House a 4.3 kV driver. Datum: centre of the underside, x towards the 5 V end.
- Lid: underside at z = 50; M3 screws at (±90, ±37) and (30, ±45).
- Stop button in the lid at (30, 0): takes 100 N down, and the box mustn't tip.
- Board: 140 x 78 mm, centred on x = 2, underside at z = 9; M3 screws at x = 12 and 67.5, y = ±34.5. No metal under its other half.
- Sockets in the 5 V end, z = 30: 12 mm round at y = 18, 12 mm with 11 mm flats at -4, 8 mm at -24.
- Two 2.4 mm leads enter the other end at y = -15 and 8, z = 20, through grommets for 5 mm holes in a 1.6 mm panel. They leave for the board at y = 0 and 23, held by a 21 x 56 mm clamp centred on (-80, 4) with M3 screws 23 mm apart.
- Six 10 mm rubber feet.

Ten a year; keep it light.

For ten boxes a year I print in PETG, floor down and without supports. The grommets want a 1.6 mm panel, so walls and floor are 1.6 mm, which also keeps it light. Only the socket end is 3 mm.

The body is 190 x 84 mm. Six 10 mm posts take the lid's screws, with a foot under each. The middle two have their centres 3 mm outside the walls, on both sides of the stop button, so its 100 N goes down between feet 90 mm apart.

Four board posts have holes for heat-set inserts, 4 mm wide and 8 mm deep. Two more under the high-voltage half are bare plastic.

A solid block carries the clamp. Each lead lies in an S of two quarter turns, 7.5 mm in radius, so a pull is taken by the bends. The grooves are 2.8 mm wide but 1.8 mm deep, which leaves 0.6 mm of lead for the clamp to squeeze.

The part in build123d (millimetres):

```python
"""Box."""

import math
from build123d import *

LEAD = 2.4  # 10 kV silicone wire
BOX_L, BOX_W, BOX_H, BOX_R = 190, 84, 50, 5
WALL, SOCKET_WALL, FLOOR, BED_CHAMFER = 1.6, 3, 1.6, 0.4
POST = 10
POST_OUT = 3
POST_BLEND = 2
STOP_X = 30
INSERT_D = 4
INSERT_HOLE_L = 8
BOARD_L = 140
BOARD_W = 78
BOARD_X = 2
BOARD_Z = 9
BOARD_INSET = 4.5
BOARD_POST = 8
BOARD_SCREW_X, BOARD_REST = 10, (-40, 14)  # screws hold the board's 5 V half, and its high-voltage half lies on two bare posts
TERMINALS = {"red": (-53, 0), "black": (-11, 23)}
OUTLET_Z, GROOVE_R = 20, 7.5  # each feed lead lies in an S of two quarter turns under the clamp
CLAMP_X, CLAMP_L, CLAMP_W, CLAMP_R, CLAMP_PINCH = -80, 56, 21, 5, 0.6
GROMMET_HOLE = 5
SOCKET_Z, SOCKET_Y = 30, (18, -4, -24)  # guard, supply and earth, in the 5 V end wall
PRINT_PLAY = 0.4
UNIT_PLAY = 0.2
GUARD_D = 12
EARTH_D = 8
INLET_D = 12
INLET_FLATS = 11
DOWN = (Align.CENTER, Align.CENTER, Align.MAX)
CORNER_POSTS = GridLocations(BOX_L - 2 * BOX_R, BOX_W - 2 * BOX_R, 2, 2).locations
POSTS = CORNER_POSTS + [Pos(STOP_X, side * (BOX_W / 2 + POST_OUT)) for side in (1, -1)]
BOARD_HOLES = [Pos(x, y) for x in (BOARD_SCREW_X, BOARD_L / 2 - BOARD_INSET) for y in (BOARD_INSET - BOARD_W / 2, BOARD_W / 2 - BOARD_INSET)]
LEAD_PITCH = TERMINALS["black"][1] - TERMINALS["red"][1]
CLAMP_HOLES = GridLocations(0, LEAD_PITCH, 1, 3).locations
ON_LID, ON_BOARD = Pos(0, 0, BOX_H), Pos(BOARD_X, 0, BOARD_Z)
ON_CLAMP = Pos(CLAMP_X, TERMINALS["red"][1] + LEAD_PITCH / 2 - GROOVE_R, OUTLET_Z + LEAD / 2 - CLAMP_PINCH)
BOARD_SEATS = [ON_BOARD * p for p in BOARD_HOLES]
ACRYLIC_SEATS = [ON_CLAMP * p for p in CLAMP_HOLES] + [ON_LID * p for p in POSTS]
SEATS = ACRYLIC_SEATS + BOARD_SEATS
OUTLETS = [Pos(-BOX_L / 2, y - 2 * GROOVE_R, OUTLET_Z) * Rot(0, -90, 0) for _, y in TERMINALS.values()]
GUARD, INLET, EARTH = (Pos(BOX_L / 2, y, SOCKET_Z) * Rot(0, 90, 0) * Rot(0, 0, 90) for y in SOCKET_Y)


def groove():
    """A lead's way under the clamp, about its middle."""
    with BuildSketch() as way:
        with BuildLine():
            for side in (1, -1):
                turn = JernArc((0, 0), (0, side), GROOVE_R, -90)
                Line(turn @ 1, (side * CLAMP_W / 2, side * GROOVE_R))
        trace(line_width=LEAD + PRINT_PLAY)
    return way.sketch


def box_outline():
    with BuildSketch() as shape:
        RectangleRounded(BOX_L, BOX_W, BOX_R)
        with Locations((STOP_X, 0)):
            SlotCenterToCenter(BOX_W + 2 * POST_OUT, POST, rotation=90)
        fillet(shape.vertices().filter_by(lambda v: abs(v.X - STOP_X) < POST and math.isclose(abs(v.Y), BOX_W / 2)), POST_BLEND)
    return shape.sketch


with BuildPart() as box:
    extrude(box_outline(), BOX_H)
    chamfer(box.edges().group_by(Axis.Z)[0], BED_CHAMFER)
    with BuildSketch(Plane.XY.offset(FLOOR)):
        with Locations(((WALL - SOCKET_WALL) / 2, 0)):
            Rectangle(BOX_L - WALL - SOCKET_WALL, BOX_W - 2 * WALL)
        with Locations(CORNER_POSTS):
            Circle(POST / 2, mode=Mode.SUBTRACT)
    extrude(amount=BOX_H, mode=Mode.SUBTRACT)
    with Locations(BOARD_SEATS + [ON_BOARD * Pos(BOARD_REST[0], side * BOARD_REST[1]) for side in (1, -1)]):
        Cylinder(BOARD_POST / 2, BOARD_Z - FLOOR, align=DOWN)
    with BuildSketch(Plane(ON_CLAMP)):
        RectangleRounded(CLAMP_W, CLAMP_L, CLAMP_R)
    extrude(amount=FLOOR - ON_CLAMP.position.Z)
    with BuildSketch(Plane(ON_CLAMP)), GridLocations(0, LEAD_PITCH, 1, 2):
        add(groove())
    extrude(amount=CLAMP_PINCH - LEAD, mode=Mode.SUBTRACT)
    with Locations(OUTLETS):
        Cylinder((GROMMET_HOLE + UNIT_PLAY) / 2, WALL, align=DOWN, mode=Mode.SUBTRACT)
    with BuildSketch(Plane(INLET)):
        Circle((INLET_D + PRINT_PLAY) / 2)
        Rectangle(2 * INLET_D, INLET_FLATS + PRINT_PLAY, mode=Mode.INTERSECT)
    extrude(amount=-SOCKET_WALL, mode=Mode.SUBTRACT)
    for place, d in ((GUARD, GUARD_D), (EARTH, EARTH_D)):
        with Locations(place):
            Cylinder((d + PRINT_PLAY) / 2, SOCKET_WALL, align=DOWN, mode=Mode.SUBTRACT)
    with Locations(SEATS):
        Cylinder(INSERT_D / 2, INSERT_HOLE_L, align=DOWN, mode=Mode.SUBTRACT)

result = box.part
```
